Behind each truss frame of a theatre's motion floor, the top beam sticks out past the last post and needs a prop. Take the post's rear face as x = 0 and the slab as z = 0. The post is 90 mm square and stands upright to z = 1,580, where the level beam rests on it. The beam is 100 mm wide, has its underside at that height and ends 1,040 mm behind the post's face. The worst load is 5 kN downwards near the beam's end, including the show's movement. The post's rear face is free from z = 600 up. Frames are bolted side by side, so nothing, welds included, may stand outside the post's 90 mm width. Dry, indoors. We need six a year.

A straight prop in compression does this, so I use a sawn length of 75 × 75 × 5 mm S355 tube, welded at both ends. It leaves the post at z = 720 and rises at 43°. That puts its head 860/tan 43° = 922 mm back, with the whole footprint still on the beam. With the load at the beam's very end, the axial force is 5 × 1,040/922/sin 43° = 8.3 kN. On 1,340 mm² that is about 6 MPa, so strength does not set the section. Its width does: 75 mm leaves 7.5 mm a side inside the post's width for the welds.

The axis is 1,261 mm long. One end is cut 43° off square to lie on the upright post, the other 47° to lie under the level beam. Both are plain saw cuts in one plane.

The model, in CadQuery:

```python
"""Rear outrigger, drawn lying along X. The origin is the foot of its axis, on the post's rear face at z = 720; Y is the side that faces up once it is fitted."""

import math
import cadquery as cq

# Sections: depth, width, wall
BEAM = (150, 100, 6)
OUTRIGGER = (75, 75, 5)
TOP = 1730
UNDER = TOP - BEAM[0]
REAR_OUTRIGGER_Z, REAR_OUTRIGGER_ANGLE = 720, 43


def sin(angle):
    return math.sin(math.radians(angle))


def cos(angle):
    return math.cos(math.radians(angle))


def tan(angle):
    return math.tan(math.radians(angle))


def brace(foot, angle, first, head, last):
    """The length and mitres of a member that leaves foot at angle, from a face sloping by first to the face through head that slopes by last."""
    length = ((head[0] - foot[0]) * sin(last) - (head[1] - foot[1]) * cos(last)) / sin(last - angle)
    return length, tuple((angle - face) % 180 - 90 for face in (first, last))


length, mitres = brace((0, REAR_OUTRIGGER_Z), REAR_OUTRIGGER_ANGLE, 90, (0, UNDER), 0)

depth, width, wall = OUTRIGGER
spare = 2 * depth
blank = length + 2 * spare

bore = (
    cq.Workplane("YZ", origin=(-spare, 0, 0))
    .rect(depth - 2 * wall, width - 2 * wall)
    .extrude(blank)
    .edges("|X")
    .fillet(wall)
)
tube = (
    cq.Workplane("YZ", origin=(-spare, 0, 0))
    .rect(depth, width)
    .extrude(blank)
    .edges("|X")
    .fillet(2 * wall)
    .cut(bore)
)

# Side view between the two mitres, deeper and wider than the tube
start, end = (depth * tan(mitre) for mitre in mitres)
side = (
    cq.Workplane("XY")
    .polyline([(-start, -depth), (length - end, -depth), (length + end, depth), (start, depth)])
    .close()
    .extrude(width, both=True)
)

result = tube.intersect(side)
```
